Each brush roller of a pool robot is a plastic tube on a steel shaft, with one of these hubs in either end. A robot has four rollers, so 160,000 hubs are needed a year.

- Tube: ABS, 36 mm outside, 32 mm inside, 103 mm long. A soft brush sleeve is pushed over it from the end, so nothing may stand out beyond 36 mm.
- Shaft: 8 mm, with a flat 3 mm from its axis. The flat is 106 mm long and must hold the tube and both hubs.
- A 12 mm washer or a 15 mm bearing flange bears on the hub's outer face.
- The roller normally takes 0.3 N·m. Jammed, it takes up to 4.3 N·m for a few seconds, shared by its two hubs.
- The robot weighs only 3 to 4 N under water, so the roller must not hold air.
- Chlorinated water, up to 32 °C.

The tube is ABS, so the hub is too, and the two can be cemented. The skirt enters the tube by 7.5 mm. In a jam the joint sees 2.15 N·m / 16 mm = 134 N over some 700 mm², which is about 0.2 MPa.

A 1.5 mm flange of 36 mm covers the tube's end. Two flanges and the tube make the 106 mm of the flat.

The shaft's socket runs through a boss 30 mm long, for which the tube has room. A full jam, shared by both hubs, presses the edge of the flat with 2,150 / (30 x 2.65² / 3) = 31 MPa, below ABS's yield of some 40 MPa, and normal running with about 2 MPa. A boss that ended with the skirt, at 9 mm, would see about 100 MPa in a jam, over twice the yield. Only a track that jumped a tooth first would spare it, and a guard over the drive wheel is there to stop that. Both figures take the flat as bearing evenly. The boss twists a little, which gathers some load near the floor, but if the edge yields there, the rest of the flat takes over: pressed to yield all along, it would carry 30 x 40 x 2.65² / 2 = 4,200 N·mm, about twice the hub's share.

The boss is 14 mm across at the floor, which still clears the holes. The socket has no draft, neither on its flat nor on the round side that presses back: 0.7° would open it by 0.37 mm toward the inner end, and the load would gather near the flange. Its core is therefore polished, and an ejector sleeve pushes the boss off it.

Four 6 mm holes in the 2.2 mm floor let the tube flood. Four sealed tubes would lift the robot by about 3 N, most of its weight in water. The hub is moulded with a straight pull, parted at the flange.

The model, in FreeCAD:

```python
"""Roller hub."""

import math
import FreeCAD as App
import Part
from FreeCAD import Vector

SHAFT_D = 8
SHAFT_FLAT = 3
CORE_D = 36
CORE_WALL = 2
HUB_FLANGE = 1.5


def polar(radius, angle, centre=(0, 0)):
    return centre[0] + radius * math.cos(math.radians(angle)), centre[1] + radius * math.sin(math.radians(angle))


def ring_of(radius, count, start=0, centre=(0, 0)):
    return [polar(radius, start + 360 * k / count, centre) for k in range(count)]


def flatted(grow=0):
    """The section of an 8 mm shaft with its flat."""
    radius = SHAFT_D / 2 + grow
    x = SHAFT_FLAT + grow
    y = math.sqrt(radius**2 - x**2)
    arc = Part.Arc(Vector(x, y, 0), Vector(-radius, 0, 0), Vector(x, -y, 0))
    flat = Part.LineSegment(Vector(x, -y, 0), Vector(x, y, 0))
    return Part.Face(Part.Wire([arc.toShape(), flat.toShape()]))


def turned(points):
    """A profile of (radius, height) points, revolved about an upright axis."""
    corners = [Vector(x, 0, z) for x, z in points]
    profile = Part.Face(Part.makePolygon(corners + corners[:1]))
    return profile.revolve(Vector(0, 0, 0), Vector(0, 0, 1), 360)


def holes(spots, d, z0, z1):
    return [Part.makeCylinder(d / 2, z1 - z0, Vector(x, y, z0)) for x, y in spots]


# Cemented into each end of a tube, which floods through its holes
# Its boss is longer than its skirt, so that a jammed roller doesn't crush the socket's flat
r, end, boss = CORE_D / 2 - CORE_WALL - 0.03, 9, 30
hub = turned([(0, 0), (CORE_D / 2, 0), (CORE_D / 2, HUB_FLANGE), (r, HUB_FLANGE), (r - 0.09, end - 0.5), (r - 0.5, end), (r - 1.9, end), (r - 2, 2.2), (7, 2.2), (6.6, boss), (0, boss)])
socket = flatted(0.03).extrude(Vector(0, 0, boss))  # no draft in the socket: polished core
hub = hub.cut([socket] + holes(ring_of(10.2, 4, 45), 6, 0, 2.2))

result = hub.removeSplitter()
Part.show(result)
```
